Granules fall through a slot, 28 x 60 mm with round ends, in the deck of a drone's spreader, and must land at one spot on a spinning disc below. Heights are down from the deck's underside, positions from the slot's centre, whose long side lies across x. The disc's axis is at x = 62 mm. Its motor, 52 mm in diameter, hangs from the deck there down to 62 mm, and vanes on the disc sweep past at 75.5 mm. The landing spot is 43 mm from the disc's axis, at 130 degrees from +x. M4 screws come down through the deck at x = 52, y = ±38 mm and reach 5 mm below it. Flow is about 0.25 kg/s of abrasive, corrosive granules. 25 a year.

The passage must shift sideways, turn and dodge a motor within 75 mm of height. Folded sheet would need seams that catch granules, so I print it in PA12, which doesn't corrode.

The inlet is 29 x 61 mm, a little larger than the slot, so no ledge collects material. From there a duct winds round the motor to a 26 x 46 mm mouth, centred on the landing spot. Its walls are 2 mm measured level, which leaves about 1.6 mm square to the side that the granules slide down. It moves about 48 mm sideways in 70 mm of fall, a slope of some 55 degrees. At the mouth, its inner wall stays 28 mm from the disc's axis, 2 mm clear of the motor's radius. The mouth ends at 70 mm, 5.5 mm above the vanes.

A 3 mm flange, cut away round the motor, lies against the deck. Two bosses, 11 mm in diameter, hold melted-in M4 inserts for the screws.

The part in CadQuery (millimetres):

```python
"""Chute. The origin lies on the deck's underside, 16 mm from the slot's centre toward -x, and z points up. DECK_Z and DROP_Z are heights above the ground."""

import math
import cadquery as cq

HOOD_THICK = 2
DECK_Z = 207
OUTLET_X, OUTLET = 16, (24, 56)
CHUTE_SCREWS = ((68, -38), (68, 38))
DROP_RADIUS, DROP_ANGLE, DROP_SIZE, DROP_Z = 43, 130, (26, 46), 135  # granules that leave the chute here are thrown by the clockwise disc in a fan about +x
DISC_X = 78
DISC_MOTOR_D = 52


def polar(radius, angle, about=(0, 0)):
    return about[0] + radius * math.cos(math.radians(angle)), about[1] + radius * math.sin(math.radians(angle))


def rounded(width, height, radius):
    """The wire of a rectangle with rounded corners."""
    return cq.Sketch().rect(width, height).vertices().fillet(radius).reset().faces().val().outerWire()


def chute_body(wall):
    """From the outlet it winds round the disc's motor."""
    fall, (across, along) = DROP_Z - DECK_Z + HOOD_THICK, DROP_SIZE
    outlet = rounded(OUTLET[0] + 5 + 2 * wall, OUTLET[1] + 5 + 2 * wall, 12 + wall)
    sections = [outlet.moved(cq.Location((OUTLET_X, 0, 0)))]
    for z, radius, angle, more in ((fall / 2, DROP_RADIUS + 8, DROP_ANGLE + 27, 6), (fall, DROP_RADIUS, DROP_ANGLE, 0)):
        section = rounded(across + 2 * wall, along + more + 2 * wall, 8 + more / 3 + wall)
        place = cq.Location((*polar(radius, angle, (DISC_X, 0)), z), (0, 0, 1), angle - 180)
        sections.append(section.moved(place))
    return cq.Solid.makeLoft(sections)


x, y = CHUTE_SCREWS[1]
left, right = OUTLET_X - 18, x + 6
plate = (
    cq.Sketch()
    .polygon([(right, y + 6), (left, y - 3), (left, 3 - y), (right, -y - 6), (right, y + 6)])
    .vertices("<X")
    .fillet(14)
    .reset()
    .vertices(">X")
    .fillet(6)
    .reset()
    .push([(DISC_X, 0)])
    .circle(DISC_MOTOR_D / 2 + 1.5, mode="s")
    .reset()
)

result = (
    cq.Workplane("XY")
    .placeSketch(plate)
    .extrude(-3)
    .union(chute_body(2))
    .cut(chute_body(0))
    .pushPoints(CHUTE_SCREWS)
    .circle(5.5)
    .extrude(-11)
    .pushPoints(CHUTE_SCREWS)
    .circle(5 / 2)
    .cutBlind(-9.5)
)
```
